- One sheet of a servo motor's stator core; 104 sheets make a 52 mm stack. 2,080,000 sheets a year.
- Sizes are from the shaft's axis, angles from X.
- Inside: a ten-pole rotor 44 mm in diameter, with 0.5 mm of air round it.
- Outside: an aluminium housing bored 74 JS7, which must grip the stack from 20 to 100 °C. A 3 mm pin comes through its wall at 180° and reaches in to radius 36.
- Twelve coils, one a tooth, are wound in place by a 1.6 mm needle that enters from the bore.
- End insulators have three pegs, 1.8 mm in diameter, at radius 34.4 and 0°, 120° and 240°.
- Peak torque 7.17 N m; field at 250 Hz at rated speed.

The field alternates at 250 Hz, so the core is built of thin sheets: 0.5 mm M400-50A from a progressive die. Bore and rim are cut at one station, which keeps them concentric.

The rim is 74.1 mm. The housing outgrows it by 74 x 11e-6 x 80 = 0.065 mm when hot, which leaves 0.035 mm of grip at nominal sizes. The tolerance is +0.07/0, because the die wears toward the larger size. The smallest rim, 74.1 mm, in the largest bore, 74.015 mm, keeps 74.1 - 74.015 - 0.065 = 0.02 mm at 100 °C. With a lower limit of -0.02 a rim of 74.08 mm would start with only 0.065 mm in that bore, and have no grip left when hot. A notch 3.15 mm wide takes the pin as a second hold.

Teeth are 5.4 mm wide. The ring behind the slots is 2.9 mm, a little over half a tooth, since each tooth's flux divides both ways. Slot mouths of 2.4 mm pass the needle with 0.4 mm a side.

Six half-sheared pegs, 1.5 mm across and 0.25 high, lock each sheet into the next. They and the three 2 mm insulator holes lie behind teeth, clear of the narrow ring behind the slots.

The model, in build123d:

```python
"""Stator lamination."""

import math
from build123d import *

SLOTS = 12
SHEET = 0.5
INTERLOCK = (1.5, 0.25)  # diameter and height of the half-sheared pegs by which the die stacks the sheets
INTERLOCK_FIT = 0.02
STATOR_D = 74
SHRINK_FIT = 0.1  # at nominal sizes 0.035 is left with the housing at 100 C
STATOR_LIMITS = (0, 0.07)  # on the rim's 74.1: the die wears toward the larger size, and the smallest rim keeps 0.02 of grip at 100 C
STATOR_BORE = 45
STATOR_NOTCH = (3.15, 1.3)  # width and depth, behind a tooth
STATOR_LOCKS = 6
TOOTH_W = 5.4
TOOTH_NECK = 23.8  # where the tooth widens into its shoe
TOOTH_ROOT = 33
SLOT_MOUTH = (23.3, 2.4)  # radius and width
SLOT_R = 0.5
PEG_R = 34.4
PEG_HOLE = 2
PEGS = 3
SLOT_PITCH = 360 / SLOTS
LOW = (Align.CENTER, Align.CENTER, Align.MIN)


def polar(radius, angle):
    return radius * math.cos(math.radians(angle)), radius * math.sin(math.radians(angle))


def slot_corners():
    """One side of the slot whose middle lies on X: mouth, shoe, neck, root and the slot's bottom."""
    on_tooth = lambda along: Vector(along, -TOOTH_W / 2).rotate(Axis.Z, SLOT_PITCH / 2)
    radius, width = SLOT_MOUTH
    return [Vector(STATOR_BORE / 2 - 1, width / 2), Vector(radius, width / 2), on_tooth(TOOTH_NECK), on_tooth(TOOTH_ROOT), Vector(TOOTH_ROOT / math.cos(math.radians(SLOT_PITCH / 2)), 0)]


def other_side(points):
    return [Vector(p.X, -p.Y) for p in points[-2::-1]]


def slot_outline():
    side = slot_corners()
    with BuildSketch() as slot:
        Polygon(*(side + other_side(side))[::-1], align=None)
        fillet(slot.vertices().sort_by(Axis.X)[2:], SLOT_R)
    return slot.sketch


STATOR_INTERLOCKS = [polar(PEG_R, SLOT_PITCH + k * 360 / STATOR_LOCKS) for k in range(STATOR_LOCKS)]


def stator_rim():
    width, depth = STATOR_NOTCH
    with BuildSketch() as rim:
        Circle((STATOR_D + SHRINK_FIT) / 2)
        with Locations((-STATOR_D / 2, 0)):
            RectangleRounded(2 * depth, width, 0.25, mode=Mode.SUBTRACT)
    return rim.sketch


with BuildPart() as lamination:
    with BuildSketch():
        add(stator_rim())
        Circle(STATOR_BORE / 2, mode=Mode.SUBTRACT)
        slot = slot_outline()
        with PolarLocations(0, SLOTS, SLOT_PITCH / 2):
            add(slot, mode=Mode.SUBTRACT)
        with PolarLocations(PEG_R, PEGS):
            Circle(PEG_HOLE / 2, mode=Mode.SUBTRACT)
    extrude(amount=SHEET)
    with Locations(*STATOR_INTERLOCKS):  # a pit, and above it a peg that is tight in the next sheet's pit
        Cylinder(INTERLOCK[0] / 2, INTERLOCK[1], align=LOW, mode=Mode.SUBTRACT)
        with Locations((0, 0, SHEET)):
            Cylinder((INTERLOCK[0] + INTERLOCK_FIT) / 2, INTERLOCK[1], align=LOW)

result = lamination.part
```
